- Purpose: second reduction of a servo, 3.8 to 1, passing torque up to a pinion fixed in it.
- Datum: pin axis and the deck below, z = 0, millimetres.
- A fixed post, 3 in diameter, stands on the deck to z = 1.65 and holds the pin.
- The wheel's own pinion comes in from above: stub from z = 1.7 to a shoulder at 2.8, made of ten module 0.2 teeth ground to 2.01, roots 1.66.
- Driving pinion: 10 teeth, module 0.2, 20 degrees, shifted out 0.4 modules, 4.8 away, full teeth up to z = 1.4.
- Above that pinion, from z = 1.55, turns another gear of 3.83 diameter on the same axis.
- Case room round the wheel: 8.4 wide.
- 32 mN m at stall, 1,950 rpm, greased.
- Quantity: 10,000 yearly.

The teeth must sit low, beside the driving pinion, while the torque leaves above the post, between z = 1.7 and 2.8 mm. The wheel is therefore a thin toothed disc with a hollow hub.

The disc has 38 teeth, is 0.8 mm thick and 7.84 mm across, and runs 0.3 mm above the deck. The hub is 4.4 mm in diameter and 2.5 mm high overall, and clears the neighbouring gear by about 0.7 mm. Its 3.3 mm bore passes over the post with 0.15 mm a side.

A 0.9 mm roof closes the hub. Its 2.00 mm bore presses lightly on the stub, and ten keys reaching in to 1.8 mm carry the torque. They see about 34 N on 0.75 mm², or 45 MPa.

Moulding in 16MnCr5 forms disc, hub and hollow together. The bore is then broached and the wheel case-hardened for its teeth.

The model, in FreeCAD:

```python
"""Second wheel. z = 0 is the disc's underside, 0.3 above the deck."""

import FreeCAD as App
import Part
from FreeCAD import Vector
from math import asin, atan, cos, hypot, pi, radians, sin, sqrt, tan

EDGE = 0.2
PRESSURE_ANGLE, ROOT_FILLET, TOPPED = 20, 0.3, 0.95  # fillet and addendum in modules
SMALL_PINION = dict(module=0.2, teeth=10, shift=0.4, addendum=TOPPED)
WHEEL_2 = dict(module=0.2, teeth=38, shift=-0.4, thin=0.02)

PIN_END = 0.1
WHEEL_T = 0.8
KEY_PLAY = 0.005
STUB_SEAT, STUB_KEYS = 2, 1.8  # the bore's diameter on the stub, and between the keys
HUB_D, HUB_H = 4.4, 2.5  # the raised hub of wheel 2
HUB_BORE, HUB_ROOF = 3.3, 0.9  # it is hollow, over the pin's post
Z = Vector(0, 0, 1)


def polar(r, angle):
    return Vector(r * cos(angle), r * sin(angle), 0)


def toothed(module, teeth, shift, thin=0, addendum=1):
    """The outline of a spur gear, with a tooth on +x."""
    # each flank is two arcs that keep within 0.001 of the involute
    alpha, pitch = radians(PRESSURE_ANGLE), module * teeth / 2
    base = pitch * cos(alpha)
    root = module * (teeth - 2.5 + 2 * shift) / 2
    top = module * (teeth + 2 * addendum + 2 * shift) / 2
    thickness = module * (pi / 2 + 2 * shift * tan(alpha)) - thin
    last = sqrt((top / base) ** 2 - 1)
    rolls = [last * k / 4 for k in range(5)]
    flank = [(base * hypot(1, roll), thickness / (2 * pitch) + tan(alpha) - alpha - roll + atan(roll)) for roll in rolls]
    foot, land, step = flank[0][1], flank[-1][1], 2 * pi / teeth

    # the root fillet runs from the root circle to the radial foot of the flank
    fillet = ROOT_FILLET * module
    bend = foot + asin(fillet / (root + fillet))
    neck = sqrt((root + fillet) ** 2 - fillet ** 2)
    middle = (bend + foot) / 2 - 3 * pi / 4

    def tooth_side(side):
        points = [polar(r, side * half) for r, half in flank]
        fillet_middle = polar(root + fillet, side * bend) + polar(fillet, side * middle)
        return [
            Part.Arc(polar(root, side * bend), fillet_middle, polar(neck, side * foot)).toShape(),
            Part.LineSegment(polar(neck, side * foot), points[0]).toShape(),
            Part.Arc(*points[:3]).toShape(),
            Part.Arc(*points[2:]).toShape(),
        ]

    tooth = tooth_side(-1)
    tooth.append(Part.Arc(polar(top, -land), Vector(top, 0, 0), polar(top, land)).toShape())
    tooth += reversed(tooth_side(1))
    tooth.append(Part.Arc(polar(root, bend), polar(root, step / 2), polar(root, step - bend)).toShape())
    edges = [edge.rotated(Vector(), Z, 360 * k / teeth) for k in range(teeth) for edge in tooth]
    return Part.Face(Part.Wire(edges))


def wheel_plan(gear):
    """A wheel has a gap on +x, where its own pinion has a tooth."""
    return toothed(**gear).rotated(Vector(), Z, 180 / gear["teeth"])


def keyed_bore(pinion, seat, keys, height):
    bore = toothed(**pinion, thin=-KEY_PLAY).extrude(Z * height)
    bore = bore.common(Part.makeCylinder(seat / 2, height))
    return bore.fuse(Part.makeCylinder(keys / 2, height)).removeSplitter()


def countersink(d, size, z):
    """A 90 degree lead-in for a hole of diameter d whose mouth lies at height z and looks up."""
    return Part.makeCone(d / 2 + size, d / 4, d / 4 + size, Vector(0, 0, z), Vector(0, 0, -1))


hub = Part.makeCylinder(HUB_D / 2, HUB_H)
hub = hub.makeChamfer(EDGE, [e for e in hub.Edges if e.CenterOfMass.z > HUB_H - 0.01])

wheel = wheel_plan(WHEEL_2).extrude(Z * WHEEL_T)
wheel = wheel.fuse(hub).removeSplitter()
wheel = wheel.cut(Part.makeCylinder(HUB_BORE / 2, HUB_H - HUB_ROOF))
wheel = wheel.cut(keyed_bore(SMALL_PINION, STUB_SEAT, STUB_KEYS, HUB_H))
wheel = wheel.cut(countersink(STUB_SEAT, PIN_END, HUB_H))

result = wheel.removeSplitter()
Part.show(result)
```
